Copper wound on a 200 V motor's stator must be kept off the iron at each end of the stack, and this part does that while guiding the wire. From the stack's end face: the iron has a 42 mm bore and 12 teeth 6.2 mm wide, with slots from 22.5 to 38.5 mm out along each tooth, open to the bore by 2.4 mm, and six 2.5 mm holes at radius 41.5, in line with every second tooth. Slot paper stands out 2.5 mm. The end turns build up to 6.4 mm over whatever they turn on, and must stay 2 mm from a connection ring with four 2 mm holes at radius 41.5, each midway between two teeth. The frame's bore round the part is at least 88 mm, the rotor inside is 41 mm across, and at the front an 80 mm steel ring stands 12 mm off, with three screw ends 0.5 mm proud of it, which the turns must also clear by 2 mm. Everything is varnished after winding and runs hot beside the coils in a frame near 120 °C. Each motor takes two, so 12,000 a year.

Heat beside the copper and thin, stiff walls point to PPS with 40% glass, injection-moulded. One shape serves both ends.

A 2 mm plate repeats the iron's teeth and slots, so the paper passes through it. On each tooth a cap 3 mm high, with 1 mm rounded edges, lifts the wire 0.5 mm above the paper's edge. Cheeks 9 mm wide and 6.5 mm high keep the turns out of the bore; they stay 0.7 mm from the rotor.

The outer rim is 11.5 mm high. The turns end at 3 + 6.4 = 9.4 mm, so the connection ring on the rim has its 2 mm of air. So have the screw ends at the front, 11.5 mm off. Four pegs locate that ring; at the front they stand outside the 80 mm steel ring.

Six pegs of 2.2 mm enter the 2.5 mm holes. The play takes up scatter in shrinkage over an 83 mm circle, and varnish fills it. The 86 mm outside clears the frame by at least 1 mm.

CAD program (CadQuery, mm):

```python
"""End insulator."""

import math
import cadquery as cq


def polar(radius, angle):
    return radius * math.cos(math.radians(angle)), radius * math.sin(math.radians(angle))


def circle_of(radius, count, start=0):
    return [polar(radius, start + k * 360 / count) for k in range(count)]


TEETH = 12
STATOR_BORE = 42
TOOTH_W, TOOTH_TIP, TOOTH_ROOT, SLOT_MOUTH = 6.2, 22.5, 38.5, 2.4  # tip and root are measured along the tooth
STACK_PEGS, STACK_PEG_D = circle_of(41.5, 6), 2.5
PEG_PLAY, PEG_L, PEG_TAPER = 0.3, 2, 0.1  # the play takes up the moulding's shrinkage across the circle of pegs; the varnish fills it
INSULATOR_T, INSULATOR_H, INSULATOR_D, INSULATOR_RIM = 2, 11.5, 86, 2.7
CAP_T, CAP_R, CHEEK_T, CHEEK_W, CHEEK_H = 3, 1, 1.3, 9, 6.5  # the wire turns over a cap on each tooth, behind a cheek
BOARD_PEGS, BOARD_PEG_D = circle_of(41.5, 4, 45), 1.8
BOARD_T = 1.6


def slot_outline(inset=0.0, mouth=STATOR_BORE / 2 - 1):
    """A slot about +X, from its mouth round to its mouth again; inset lies inside the iron's edge."""
    half = math.pi / TEETH
    c, s = math.cos(half), math.sin(half)
    tip, root, flank, gap = TOOTH_TIP + inset, TOOTH_ROOT - inset, TOOTH_W / 2 + inset, SLOT_MOUTH / 2
    side = [(mouth, -gap)] * bool(mouth) + [((tip - gap * s) / c, -gap)] + [(u * c + flank * s, flank * c - u * s) for u in (tip, root)]
    return [*side, (root / c, 0), *[(x, -y) for x, y in reversed(side)]]


def toothed_plate(outer, bore, thickness):
    slot = cq.Workplane("XY").polyline(slot_outline()).close().extrude(thickness).val()
    slots = cq.Workplane("XY").polarArray(0, 180 / TEETH, 360, TEETH).eachpoint(lambda loc: slot.moved(loc))
    return cq.Workplane("XY").circle(outer / 2).circle(bore / 2).extrude(thickness).cut(slots)


def tooth_cap():
    """Along +X: the rounded cap that the wire turns over, and the cheek that keeps the coil out of the bore."""
    x = TOOTH_TIP - CHEEK_T / 2
    cheek = (
        cq.Workplane("XY", origin=(x, 0, INSULATOR_T))
        .rect(CHEEK_T, CHEEK_W)
        .extrude(CHEEK_H - INSULATOR_T, taper=1)
    )
    return (
        cq.Workplane("YZ", origin=(x, 0, 0))
        .center(0, CAP_T / 2)
        .rect(TOOTH_W, CAP_T)
        .extrude((INSULATOR_D - INSULATOR_RIM + CHEEK_T) / 2 - TOOTH_TIP)
        .edges("|X and >Z")
        .fillet(CAP_R)
        .union(cheek)
    )


r, rim, peg = INSULATOR_D / 2, INSULATOR_D / 2 - INSULATOR_RIM, (STACK_PEG_D - PEG_PLAY) / 2

wall = (
    cq.Workplane("XZ")
    .polyline([(rim, INSULATOR_T), (r, INSULATOR_T), (r - 0.25, INSULATOR_H), (rim + 0.25, INSULATOR_H)])
    .close()
    .revolve(360, (0, 0), (0, 1))
)

cap = tooth_cap().val()
caps = cq.Workplane("XY").polarArray(0, 0, 360, TEETH).eachpoint(lambda loc: cap.moved(loc))

stack_peg = cq.Solid.makeCone(peg - PEG_TAPER, peg, PEG_L, cq.Vector(0, 0, -PEG_L))
stack_pegs = cq.Workplane("XY").pushPoints(STACK_PEGS).eachpoint(lambda loc: stack_peg.moved(loc))

board_peg = cq.Solid.makeCone(BOARD_PEG_D / 2, BOARD_PEG_D / 2 - 0.1, BOARD_T + 0.3, cq.Vector(0, 0, INSULATOR_H))
board_pegs = cq.Workplane("XY").pushPoints(BOARD_PEGS).eachpoint(lambda loc: board_peg.moved(loc))

result = (
    toothed_plate(INSULATOR_D, STATOR_BORE + PEG_PLAY, INSULATOR_T)
    .union(wall)
    .union(caps)
    .union(stack_pegs)
    .union(board_pegs)
)
```
